- Closes the motor end of a belt-driven linear axis, carries the drive housing outside and the cover inside, and is the carriage's last stop. 400 a year.
- Datum: body's centre line, mounting plane z = 0.
- Base's end: 170 mm wide, threads M4 at (±80.5, 51.5) and (±78, 10), M6 at (±58, 9). Nuts must still enter its side T-slots at z = 37, 5.8 high, floor at x = ±79.4.
- Drive housing: 62 wide, top at z = 91; M5 threads at (±26, 38) and (±26, 70); 4 mm dowels at (±26, 54), standing out 6. Its lower lid, 60 wide, lies at z = 15 to 17 and stands out 1.5 toward the plate. The belt pulls the housing toward the base with 1,100 N at rest, and with up to 1,650 N at the motor's peak thrust.
- Belt loop through the plate: 35 wide, 28 high, about z = 54.
- Cover: rests at z = 87, M4 screws at x = ±33, 8 from the base's end.
- Two 20 mm bumpers at (±41, 68.5), M4. Squeezed by 10, the pair pushes with 6,000 N.
- Carriage: end face reaches z = 82 within x = ±46; it must stop 12 short of the plate. Its grease nipples stand 11.5 ahead of it, near (±54, 55).

The belt's pull presses the housing onto this plate, so the housing's screws aren't stretched by it. The plate bends between the base's walls, 152 mm apart. With 825 N at each cheek at peak thrust the moment is 825 x 50 = 41,250 N mm, and 11 mm of 6061 above and below the belt's window sees roughly 45 N/mm².

I mill it from plate with the ledge in one piece. The ledge is 93 wide, 7 high and 12 long. Its top carries the cover, and its end stops the carriage at 12 mm over 186 mm². Six screws into the base's end hold the plate, but the blow lands above them all and tips the plate on its lower edge at z = 3, so the two upper M4 screws take nearly all of it. The bumpers alone, less the belt's pull at rest, put (6,000 x 65.5 - 1,100 x 51) / (2 x 48.5) = 3,470 N on each. Stainless A2-70 yields at 3,950 N, so a carriage that still runs when it meets the ledge would stretch them. These two must be steel screws of class 12.9, which yield near 9,500 N, before the axis is built. Even they let the ledge take at most 2 x 48.5 x (9,500 - 3,470) / 78 = 7,500 N on top of the bumpers' push. Metal on metal gives some 0.2 mm, so that stops only 1 or 2 J. The bumpers must take the rest: their 28 J are enough for a load of 65 kg at 750 mm/s, and the host machine's soft limits must guard faster moves.

At that point the nipples would stand only 0.5 mm off the plate, so two slots 5 mm deep receive them. The window is 39 x 38. One dowel sits in a round hole and the other in a short slot, which takes up the error in their distance. Side notches 7 high keep the T-slots open, and the heads of the M4 end screws lie in counterbores.

The part in build123d (millimetres):

```python
"""Drive end plate."""

from collections import namedtuple
from math import copysign, cos, radians, sin
from build123d import *

Round = namedtuple("Round", "d length")
Groove = namedtuple("Groove", "width depth")
TOP_Z = 91  # end plates, cover and drive housing
AXIS_Z = 54  # all pulleys
PITCH = {3: 0.5, 4: 0.7, 5: 0.8, 6: 1.0, 8: 1.25}
TAP_DRILL = {3: 2.5, 4: 3.3, 5: 4.2, 6: 5.0, 8: 6.8}
CLEAR = {3: 3.4, 4: 4.5, 5: 5.5, 6: 6.6}
COUNTERBORE = {4: 8, 5: 9.5}
COUNTERSINK = {3: 6.3, 6: 12.6}
SLIP = 0.02  # off a shaft that slides into its bore
DOWEL_SLOT_RUN, DOWEL_SLOT_ROOM = 1, 1  # the second dowel of a pair stands in a slot, so much longer than wide and deeper than the pin
LAND_OUT = 80
FOOT_BEVEL = 1.5
FLANK_Z = 12
SLOT_Z = 37
SEAT_Z = 30.5
UPPER_SCREW, LOWER_SCREW, FLAT_SCREW = (80.5, 51.5), (78, 10), (58, 9)  # x, z on both ends
RAIL_X = 50
NIPPLE_Z = 22
NIPPLE_RISE = 32  # the heads point out between wall and cover, where a grease gun's coupler of 15 passes
NIPPLE_ROOM, NIPPLE_ROOM_RUN = Groove(14, 5), 10  # slots that the nipples enter in an overrun
PLATE_W, PLATE_T, PLATE_Z, PLATE_CBORE = 169, 11, 3, 4.5
EDGE_X = PLATE_W / 2
PLATE_FOOT = [(LAND_OUT + FOOT_BEVEL, PLATE_Z), (EDGE_X, FLANK_Z)]  # corners in x and z
DRIVE_SHOULDER = [(EDGE_X, TOP_Z)]
NOTCH_W, NOTCH_X = 7, 81.5
RELIEF_W, RELIEF_DEPTH = 66, 2.5  # under the drive housing
RELIEF_R = 1.5  # the cutter's radius
LEDGE_W, LEDGE_L, LEDGE_H, LEDGE_Z = 93, 12, 7, 87  # carries the cover; at the drive end it is the hard stop too
WINDOW = (39, 38, 3.5)  # the belt's way through the drive end plate
COVER_SCREW_X = 33
COVER_SCREW_END = 8
BUMPER_X = 41
BUMPER_Z = 68.5
BUMPER_TAP = 7.5
HOUSING_W = 62
HOUSING_H = 74
POCKET_W = 42
CHEEK_X = (HOUSING_W + POCKET_W) / 4
HOUSING_HOLES, HOUSING_DOWEL = (2 * CHEEK_X, 32), Round(4, 12)  # M5 and ISO 2338 pins toward the end plate
HOUSING_REAM = HOUSING_DOWEL.length / 2
HOUSING_DOWEL_SLOT = Groove(HOUSING_DOWEL.d + SLIP, HOUSING_DOWEL.length - HOUSING_REAM + DOWEL_SLOT_ROOM)  # in the end plate
DOWN = (0, 0, -1)
RIGHT = (1, 0, 0)
FRONT = (0, -1, 0)
BACK = (0, 1, 0)
ON = (Align.CENTER, Align.CENTER, Align.MIN)
BOTH = (-1, 1)


def four(wide, long, u=0, v=0):
    """The corners of a rectangle about (u, v)."""
    return [(u + i * wide / 2, v + j * long / 2) for i in BOTH for j in BOTH]


def pair(u, v):
    return [(-u, v), (u, v)]


NIPPLE_RUNS = [(s * NIPPLE_ROOM_RUN * cos(radians(NIPPLE_RISE)), NIPPLE_ROOM_RUN * sin(radians(NIPPLE_RISE))) for s in BOTH]
NIPPLE_SLOTS = [(copysign(RAIL_X, u) + u / 2, SEAT_Z + NIPPLE_Z + v / 2) for u, v in NIPPLE_RUNS]
LEDGE_SCREWS = pair(COVER_SCREW_X, PLATE_T + COVER_SCREW_END)


def facing(point, way):
    """A place whose z points the given way."""
    return Plane(point, x_dir=BACK if way[0] else RIGHT, z_dir=way).location


def opposite(corners):
    """The same corners at -x, still anticlockwise."""
    return [(-u, *rest) for u, *rest in reversed(corners)]


def mirrored(half):
    """A whole outline from the corners of its +x half."""
    return half + opposite(half)


def outline(corners):
    """A face through corners (u, v) or (u, v, radius), given anticlockwise."""
    with BuildSketch() as sketch:
        Polygon(*[c[:2] for c in corners], align=None)
        for u, v, radius in (c for c in corners if len(c) == 3):
            fillet(sketch.vertices().sort_by_distance((u, v, 0))[0], radius)
    return sketch.sketch


def drill(points, way, d, depth):
    with Locations(*[facing(p, way) for p in points]):
        Cylinder(d / 2, depth, align=ON, mode=Mode.SUBTRACT)


def tap(points, way, size, depth):
    """Blind threads, drilled three pitches deeper."""
    drill(points, way, TAP_DRILL[size], depth + 3 * PITCH[size])
    drill(points, way, size, depth)


def hole_and_slot(points, way, d, depth, slot):
    """Seats for two dowels side by side along x: an H7 hole at +x, and a slot that takes up the error in their distance."""
    drill([max(points)], way, d, depth)
    with BuildSketch(facing(min(points), way)) as seat:
        SlotCenterToCenter(DOWEL_SLOT_RUN, slot.width)
    extrude(seat.sketch, slot.depth, dir=way, mode=Mode.SUBTRACT)


def counterbore(points, way, size, depth, sunk):
    drill(points, way, CLEAR[size], depth)
    drill(points, way, COUNTERBORE[size], sunk)


def countersink(points, way, size, depth):
    drill(points, way, CLEAR[size], depth)
    with Locations(*[facing(p, way) for p in points]):
        Cone(COUNTERSINK[size] / 2, 0, COUNTERSINK[size] / 2, align=ON, mode=Mode.SUBTRACT)


def nipple_room(y, depth):
    """Room for two grease nipples and their heads, behind the face at y."""
    with BuildSketch(Plane.XZ.offset(-y)) as slots:
        for s, middle in zip(BOTH, NIPPLE_SLOTS):
            with Locations(middle):
                SlotCenterToCenter(NIPPLE_ROOM_RUN, NIPPLE_ROOM.width, rotation=s * NIPPLE_RISE)
    extrude(slots.sketch, depth, mode=Mode.SUBTRACT)


def end_plate(shoulder):
    """What this plate shares with the one at the axis's other end. The outer face is y = 0, and the ledge points to +y."""
    with BuildPart() as plate:
        with BuildSketch(Plane.XZ):
            add(outline(mirrored(PLATE_FOOT + shoulder)))
            with Locations(*pair(EDGE_X, SLOT_Z)):  # notches let the nuts into the T-slots
                SlotCenterToCenter(2 * (EDGE_X - NOTCH_X), NOTCH_W, mode=Mode.SUBTRACT)
        extrude(amount=-PLATE_T)
        with BuildSketch(Plane.XZ.offset(-PLATE_T)):
            with Locations((0, LEDGE_Z - LEDGE_H / 2)):
                Rectangle(LEDGE_W, LEDGE_H)
        extrude(amount=-LEDGE_L)
        with BuildSketch(Plane.XZ):
            with Locations(*pair(EDGE_X, UPPER_SCREW[1])):  # the upper counterbores run out at the sides
                SlotCenterToCenter(2 * (EDGE_X - UPPER_SCREW[0]), COUNTERBORE[4])
        extrude(amount=-PLATE_CBORE, mode=Mode.SUBTRACT)
        drill([(x, 0, z) for x, z in pair(*UPPER_SCREW)], BACK, CLEAR[4], PLATE_T)
        counterbore([(x, 0, z) for x, z in pair(*LOWER_SCREW)], BACK, 4, PLATE_T, PLATE_CBORE)
        countersink([(x, 0, z) for x, z in pair(*FLAT_SCREW)], BACK, 6, PLATE_T)
        drill([(x, y, LEDGE_Z) for x, y in LEDGE_SCREWS], DOWN, 4, LEDGE_H)  # M4
    return plate.part


with BuildPart() as plate:
    add(end_plate(DRIVE_SHOULDER))
    with BuildSketch(Plane.XZ):
        RectangleRounded(RELIEF_W, 2 * (TOP_Z - HOUSING_H), RELIEF_R)
    extrude(amount=-RELIEF_DEPTH, mode=Mode.SUBTRACT)
    with BuildSketch(Plane.XZ):
        with Locations((0, AXIS_Z)):
            RectangleRounded(*WINDOW)
    extrude(amount=-PLATE_T, mode=Mode.SUBTRACT)
    drill([(x, 0, z) for x, z in four(*HOUSING_HOLES, 0, AXIS_Z)], BACK, CLEAR[5], PLATE_T)
    hole_and_slot([(x, 0, z) for x, z in pair(CHEEK_X, AXIS_Z)], BACK, HOUSING_DOWEL.d, PLATE_T, HOUSING_DOWEL_SLOT)
    tap([(x, PLATE_T, z) for x, z in pair(BUMPER_X, BUMPER_Z)], FRONT, 4, BUMPER_TAP)
    nipple_room(PLATE_T, NIPPLE_ROOM.depth)

result = plate.part
```
